Part for a battery robot that runs on a handrail: it holds the pack down on the floor deck.

- Datum: the centre of the pack, on the deck's top; x along the travel, y toward the wall.
- Pack: 80 × 35 × 27 mm, 200 g, lithium, on a foam pad to be squeezed from 5 to 3.5 mm. It may swell by 2 mm and must be able to shed heat.
- Deck: M3 threads at x = ±47, y = 4.
- One lead leaves at each end, at y = −10, up to 3.5 mm thick and about 17 to 21 mm above the deck.
- The rail's brackets pass overhead at z = 35.
- A scanner's mount ends at y = −20.
- Running into the end buffer throws the pack along x with about 35 N.
- The museum's technicians change packs themselves. Ten a year.

The simplest holder that a technician can lift off is a box without a floor, set over the pack and held by two screws. I make it in sintered nylon: it insulates, needs no tool, and its open underside lets the powder out.

Inside it is 81 × 36 mm, so the pack has 1 mm of play in length and in width, and 30.5 mm high, which squeezes the foam to 3.5 mm. The foam, not the roof, then takes up swelling. With walls of 1.5 mm the top is at z = 32, 3 mm under the passing brackets, and the side is at y = −19.5, just clear of the scanner's mount.

Three windows, 16 × 22 mm, open the roof for air. Each end has a slot 8 mm wide that runs up from the deck, so the cage drops over the leads without unplugging them. The ears are 3 mm thick, with 3.4 mm holes.

CAD program (CadQuery, mm):

```python
"""Battery cage."""

import cadquery as cq

BATTERY_L, BATTERY_W, BATTERY_H, BATTERY_Y, BATTERY_PLAY = 80, 35, 27, 37, 1
PAD_FITTED = 3.5
CAGE_WALL, CAGE_SCREW, CAGE_EAR_D, CAGE_EAR_T, CAGE_LEAD_Y, CAGE_LEAD_W = 1.5, (47, 41), 9, 3, 27, 8
CLEAR = {2: 2.4, 2.5: 2.9, 3: 3.4, 4: 4.5, 5: 5.5, 8: 9}
UP = (True, True, False)
SIDES = (-1, 1)
CAGE_SCREWS = [(s * CAGE_SCREW[0], CAGE_SCREW[1]) for s in SIDES]

length, width, height = BATTERY_L + BATTERY_PLAY, BATTERY_W + BATTERY_PLAY, BATTERY_H + PAD_FITTED
ears = [(x, y - BATTERY_Y) for x, y in CAGE_SCREWS]

cage = (
    cq.Workplane("XY")
    .box(length + 2 * CAGE_WALL, width + 2 * CAGE_WALL, height + CAGE_WALL, centered=UP)
    .edges("|Z")
    .fillet(3)
)
ear_plate = (
    cq.Workplane("XY")
    .pushPoints([(0, ears[0][1])])
    .slot2D(2 * CAGE_SCREW[0] + CAGE_EAR_D, CAGE_EAR_D)
    .pushPoints(ears)
    .circle(CLEAR[3] / 2)
    .extrude(CAGE_EAR_T)
)
pocket = cq.Workplane("XY").box(length, width, height, centered=UP).edges("|Z").fillet(1.5)
# air for the cells
air = (
    cq.Workplane("XY")
    .rarray(24, 1, 3, 1)
    .rect(16, 22)
    .extrude(2 * BATTERY_H)
    .edges("|Z")
    .fillet(3)
)
# slots for the two leads
leads = (
    cq.Workplane("XY")
    .box(2 * length, CAGE_LEAD_W, height - 1, centered=UP)
    .translate((0, CAGE_LEAD_Y - BATTERY_Y, 0))
)

result = cage.union(ear_plate).cut(pocket).cut(air).cut(leads)
```
